Two leaning legs carry the trays and the screen of a delivery robot. This part is the load-bearing bar inside each leg; 4,000 a year.

- It leans back 8° from a horizontal chassis plate, the datum for heights, and ends about 970 mm up its length.
- M6 screws enter from the inner side in pairs, about 26 mm apart across the bar's width. The foot's are at heights 28 and 56 mm and the trays' at 138, 322, 414, 506 and 690 mm. The crossbar's are 941 and 962 mm along the bar.
- A cover outside is held by four 3.5 mm screws that pass through the bar's middle line, at heights 187, 371, 555 and 739 mm. A thin liner inside needs two M4 threads, 13 mm behind the lowest and the highest of these.
- Each tray puts 50 N on each leg. A guest's push at the screen bends the bar sideways with 48 Nm near the foot.
- Room inside the cover: 18 mm thick, 60 mm wide.

The section is constant, long and full of threads, so an aluminium profile fits: 6063-T6, extruded, sawn with a mitre at the foot, then drilled and tapped in a jig.

The profile measures 16 x 56 mm with 4 mm outer walls and three hollows. Between the hollows stand two solid webs, 10 mm wide, 13 mm to each side of the middle. Every M6 screw falls into one of them and finds up to 16 mm of thread, so no nuts or inserts are needed. The cover screws pass through the middle hollow in clearance holes.

Sideways bending governs, as the bar is thin that way. At the foot screws, with two 6 mm holes taken off, about 1,660 mm³ remains, and 48 Nm gives 29 MPa. That is low for this alloy, but it does not make the bar stiff. With 17,350 mm⁴ and 69,000 MPa, the same push sways the screen by about 12 mm if each leg bends alone, and by about 3 mm if the crossbar holds both tops rigidly. The brief sets no limit for this sway, so one should be agreed before the extrusion die is cut.

The holes are the same from either side, so one part serves both legs.

The model, in FreeCAD:

```python
"""Upright core, in the arch's leaning frame: x through its thickness, y up along the bar, z forward.

The arch is both legs with the screen's head across them. On the bar's middle line, at z = -47.5, the foot lies at y = -893 and the top at y = 78.
Heights in the robot's frame count from the floor; the top of the chassis plate lies at 184.
"""

import math
import FreeCAD as App
import Part
from FreeCAD import Vector

CLEAR = {2.5: 2.9, 3: 3.4, 3.5: 3.9, 4: 4.5, 5: 5.5, 6: 6.6, 8: 9}  # clearance holes, ISO 273 medium
SIDES = (-1, 1)  # the two screws of a pair, to each side of the bar's middle
HEIGHT = 1256
LEAN = 8
TAN, COS, SIN = (f(math.radians(LEAN)) for f in (math.tan, math.cos, math.sin))
NECK_Y, NECK_Z = -40, 1075
ARCH_D = 95
MID = ARCH_D / 2
TRAY_PITCH = 184
TRAY_Z = [343 + k * TRAY_PITCH for k in range(4)]  # undersides
TRAY_LEVELS = [*TRAY_Z, sum(TRAY_Z) / 4]  # with the fixing for three taller levels
COVER_SCREWS = [(z + 28 - NECK_Z + MID * SIN) / COS for z in TRAY_Z]  # along the upright, 28 mm above each tray's underside
LINER_SCREWS = COVER_SCREWS[::3]
BRACKET_DROP = 21
UPPER_Z, UPPER_T = 180, 4  # upper plate
UPPER_TOP = UPPER_Z + UPPER_T
CORE_T = 16
CORE_W = 56
CORE_WALL = 4
CORE_TOP = 78
CORE_LINE = 13
FOOT_LEVELS = (UPPER_TOP + 28, UPPER_TOP + 56)
BAR_LEVELS = (48, 69)


def front_edge(z):
    """y of the arch's front face at height z."""
    return NECK_Y + (z - NECK_Z) * TAN


def in_arch(x, y, z):
    """A place in the robot's frame, in the arch's frame."""
    dy, dz = y - NECK_Y, z - NECK_Z
    return Vector(x, dy * SIN + dz * COS, dz * SIN - dy * COS)


def core_line(z):
    """y of the two screws that stand side by side in an upright at height z."""
    return [front_edge(z) + MID / COS + s * TRAY_PITCH * TAN / 2 for s in SIDES]


def tray_fixings():
    return [in_arch(0, y, z - BRACKET_DROP) for z in TRAY_LEVELS for y in core_line(z - BRACKET_DROP)]


def core_holes():
    """Size and places of the holes through an upright core: M6, M4, and clearance for the cover's screws."""
    return {
        6: [in_arch(0, y, z) for z in FOOT_LEVELS for y in core_line(z)] + tray_fixings() + [Vector(0, u, s * CORE_LINE - MID) for u in BAR_LEVELS for s in SIDES],
        4: [Vector(0, u, -CORE_LINE - MID) for u in LINER_SCREWS],
        CLEAR[3.5]: [Vector(0, u, -MID) for u in COVER_SCREWS],
    }


def rounded_bar(thickness, width, radius, z):
    """A bar along y, centred on z, with its long edges rounded."""
    bar = Part.makeBox(thickness, HEIGHT, width, Vector(-thickness / 2, CORE_TOP - HEIGHT, z - width / 2))
    return bar.makeFillet(radius, [e for e in bar.Edges if e.BoundBox.YLength > HEIGHT / 2])


def core_bar():
    """Three hollows, with a solid web under each line of screws."""
    hollow_t = CORE_T - 2 * CORE_WALL
    hollows = [rounded_bar(hollow_t, 2 * CORE_LINE - 10, 2, -MID)]
    for s in SIDES:
        hollows.append(rounded_bar(hollow_t, 6, 2, s * (CORE_W - 2 * CORE_WALL - 6) / 2 - MID))
    return rounded_bar(CORE_T, CORE_W, 4, -MID).cut(hollows)


def below_plate():
    """The space under the upper plate's top, where the foot is cut off level with the floor."""
    p = in_arch(0, 0, UPPER_TOP)
    low = CORE_TOP - HEIGHT - 10
    points = [
        Vector(-CORE_T, p.y + p.z * TAN, 0),
        Vector(-CORE_T, p.y + (p.z + ARCH_D) * TAN, -ARCH_D),
        Vector(-CORE_T, low, -ARCH_D),
        Vector(-CORE_T, low, 0),
    ]
    return Part.Face(Part.makePolygon(points + points[:1])).extrude(Vector(2 * CORE_T, 0, 0))


core = core_bar().cut(below_plate())
holes = [
    Part.makeCylinder(d / 2, CORE_T + 2, p - Vector(CORE_T / 2 + 1, 0, 0), Vector(1, 0, 0))
    for d, places in core_holes().items()
    for p in places
]
core = core.cut(holes)

result = core
Part.show(result)
```
